- Lower half of the gearbox that turns a sweeping brush under a cleaning robot; it also carries the brush's shaft. 100,000 a year.
- Datum: brush axis, x toward the robot's middle, heights from the floor.
- Output gear: acetal, tip radius 15.6, lower face at 28. Its shaft is 8 mm there and tapers by 0.55° a side down to the brush, below 13.
- Second gear: axis at x 18, tip radius 15.6 between heights 32 and 35, with a pinion of tip radius 3.4 under it down to 28, on a 2 × 12 steel pin whose top end is at 36.6.
- Cover: closes the box at 36.
- Chassis: three posts with tops at 34, at (−5, ±20.5) and (39.5, 0), for 2.6 screws; a 12.4 hole for the shaft's surround. Its floor rises to 25 under the outer edge and lies at 16 below the pin.
- Load: 0.12 N m peak at 160 rpm, bristles at radius 76. Dust and hair.

The shaft's bearing is the hard part, because the bristles pull at floor level, below it. At the peak they pull with 0.12 / 0.076 = 1.6 N, which makes about 3 N at the lower mouth of a bearing 15 long. The gear's teeth push with 0.12 / 0.015 = 8 N just above the upper mouth, so that end carries some 10 N. That is light enough for a plain bore, so I mould case and bearing as one piece in nylon, which runs well on the acetal shaft and saves a bush.

A long moulded bore needs draft. I give it the shaft's own 0.55°, from 8.2 at the top to 7.9 at the bottom, so the play stays 0.2 all the way.

Walls are 1.6 and leave about 0.7 round the gears. Low pads at 27.85 carry both gears, so their teeth don't rub on the floor. The pin sits 3.25 deep in a 1.98 blind hole, in a boss that hangs where the chassis floor is low. A 2 mm flange with three ears rests on the posts.

CAD program (CadQuery, mm):

```python
"""Side gear case. z = 0 is the underside of the box, 26 above the floor; x and y start from the brush axis."""

import cadquery as cq

WALL, THIN, DRAFT = 2, 1.6, 0.6
CLEAR = 3
SNUG = 0.02
PLAY = 0.2
LEAD_IN = 0.4
FLOOR_Z = 13
PIN_D = 2
SIDE_PIN_Z = -1.4
SIDE_MODULE = 0.5
SIDE_PINION_N = 11
SIDE_WHEEL_N = 61
SIDE_STAGE = SIDE_MODULE * (SIDE_PINION_N + SIDE_WHEEL_N) / 2
SIDE_CASE_Z = 26
SIDE_CASE_H = 10
SIDE_CASE_R = 18
SIDE_SHAFT_D = 8
SIDE_SCREWS = [(-5, 20.5), (-5, -20.5), (39.5, 0)]  # about the brush, x toward the middle


def level(z, x=0):
    return cq.Workplane("XY", origin=(x, 0, z))


def lead_in(d, mouth, x=0, size=LEAD_IN):
    """The cutter that chamfers the mouth of an upright bore that runs down from it."""
    return cq.Workplane(
        obj=cq.Solid.makeCone(d / 2 + size, d / 2 - size, 2 * size, cq.Vector(x, 0, mouth), cq.Vector(0, 0, -1))
    )


def side_plan(z, by=0):
    r = SIDE_CASE_R + by
    return level(z, SIDE_STAGE / 2).slot2D(SIDE_STAGE + 2 * r, 2 * r)


case = side_plan(SIDE_CASE_H - WALL).extrude(-(SIDE_CASE_H - WALL), taper=DRAFT)
flange = side_plan(SIDE_CASE_H - WALL).extrude(WALL)
pads = level(SIDE_CASE_H - WALL).pushPoints(SIDE_SCREWS).circle(8.4 / 2).extrude(WALL)
cavity = side_plan(SIDE_CASE_H, -THIN).extrude(-(SIDE_CASE_H - THIN), taper=DRAFT)
shaft_bore = level(1.85).circle((SIDE_SHAFT_D + PLAY) / 2).extrude(FLOOR_Z - SIDE_CASE_Z - 1.85, taper=0.55)

result = (
    case.union(flange.union(pads))
    .cut(cavity)
    .union(level(0).circle(12 / 2).extrude(FLOOR_Z - SIDE_CASE_Z, taper=DRAFT))
    .union(level(THIN).circle(11 / 2).extrude(1.85 - THIN))
    .union(level(THIN, SIDE_STAGE).circle(4.6 / 2).extrude(1.85 - THIN))
    .union(level(0, SIDE_STAGE).circle(4.6 / 2).extrude(SIDE_PIN_Z - 1.2))
    .cut(shaft_bore)
    .cut(lead_in(SIDE_SHAFT_D + PLAY, 1.85))
    .cut(level(SIDE_PIN_Z, SIDE_STAGE).circle((PIN_D - SNUG) / 2).extrude(2 - SIDE_PIN_Z))
    .cut(lead_in(PIN_D, 1.85, SIDE_STAGE, 0.3))
    .cut(level(0).pushPoints(SIDE_SCREWS).circle(CLEAR / 2).extrude(SIDE_CASE_H))
)
```
